This part closes the front of the battery bay in a ride-on floor scrubber and holds the foot of the seat housing. Heights are from the top of the chassis plate, widths from the centre line.

- It stands on the chassis plate between two rails, whose inner faces are at ±185 mm and which are 70 mm high.
- The seat housing's wall bears on its front face. Two M8 bolts come through from the front, at 78 mm left and 325 mm high, and at 88 mm right and 328 mm high.
- Behind it stand 164 kg of batteries, their fronts 17 mm behind its front face. Braking at 0.5 g pushes them forward with 0.8 kN, centred 175 mm up. They stand in a loose plastic tray, 34 mm high, whose rim is 7 mm behind this part's rear face.
- The bay is damp and sees some detergent.
- 300 are needed a year.

The part is a wall that must stand up to 0.8 kN and reach two bolts about 325 mm up. A flat plate does both, so I laser cut it from 4 mm S235, to be welded to the chassis plate and the rails and then powder coated.

It fills the 370 mm between the rails and keeps that width to 120 mm high. Above that it tapers to 260 mm across at the top, 355 mm high, because the bolts lie within 88 mm of the centre.

A window 200 × 170 mm takes out 1 kg. Its lower edge, 100 mm up, marks the weakest section: two legs of 85 mm. The batteries push on two rubber strips that reach from 40 to 310 mm up, so 800 × 210 / 270 = 622 N acts above it, with a lever of 105 mm: 622 × 105 / (170 × 4² / 6) = 144 MPa, against a yield of 235 MPa.

The bolt holes are 10.5 mm. A 9 mm hole would let the M8 bolts pass, but they run into nuts welded to the rear face. These are weld nuts DIN 929, whose centring collar is 10.5 mm across and does not enter a 9 mm hole.

On the bare plate the push would not come evenly spread. The nuts stand 6.5 mm off the rear face and the batteries 17 - 4 = 13 mm, so batteries that slide forward would strike the nuts before the tray or the plate stopped them. So two strips of hard rubber, 10 mm thick, 30 mm wide and 270 mm long, are glued upright to the rear face after coating, 120 mm either side of the centre line, from 40 to 310 mm up. They leave the batteries 3 mm to slide and keep them 10 - 6.5 = 3.5 mm off the nuts. They also reach 3 mm over the tray's rim, so the tray is lowered in 3 mm further back, where it has 7 mm of room, and then lies below them.

The model below is of the steel plate alone.

CAD program (FreeCAD, mm):

```python
"""Front bulkhead. z runs up from the floor, 300 mm below the top of the chassis plate; x runs rearward from the front face, and -y is the left."""

import FreeCAD as App
import Part
from FreeCAD import Vector

X = Vector(1, 0, 0)

CHASSIS_TOP = 300
HOUSING_BOLTS = [(-78, 625), (88, 628)]
RAIL_HALF = 185
BULKHEAD_T = 4


def rounded(solid, r, above):
    """Rounds the edges along x that lie higher than above."""
    edges = [e for e in solid.Edges if e.BoundBox.XLength > BULKHEAD_T / 2 and e.CenterOfMass.z > above]
    return solid.makeFillet(r, edges)


half = [(RAIL_HALF, CHASSIS_TOP), (RAIL_HALF, 420), (130, 655)]
corners = half + [(-y, z) for y, z in reversed(half)]
outline = Part.makePolygon([Vector(0, y, z) for y, z in corners + corners[:1]])
part = rounded(Part.Face(outline).extrude(X * BULKHEAD_T), 20, CHASSIS_TOP + 1)

window = Part.makeBox(BULKHEAD_T, 200, 170, Vector(0, -100, 400))
part = part.cut(rounded(window, 30, CHASSIS_TOP))

for y, z in HOUSING_BOLTS:  # for the collars of weld nuts DIN 929 M8
    part = part.cut(Part.makeCylinder(10.5 / 2, BULKHEAD_T, Vector(0, y, z), X))

result = part  # the steel; two rubber strips are glued to its rear face after coating
Part.show(result)
```
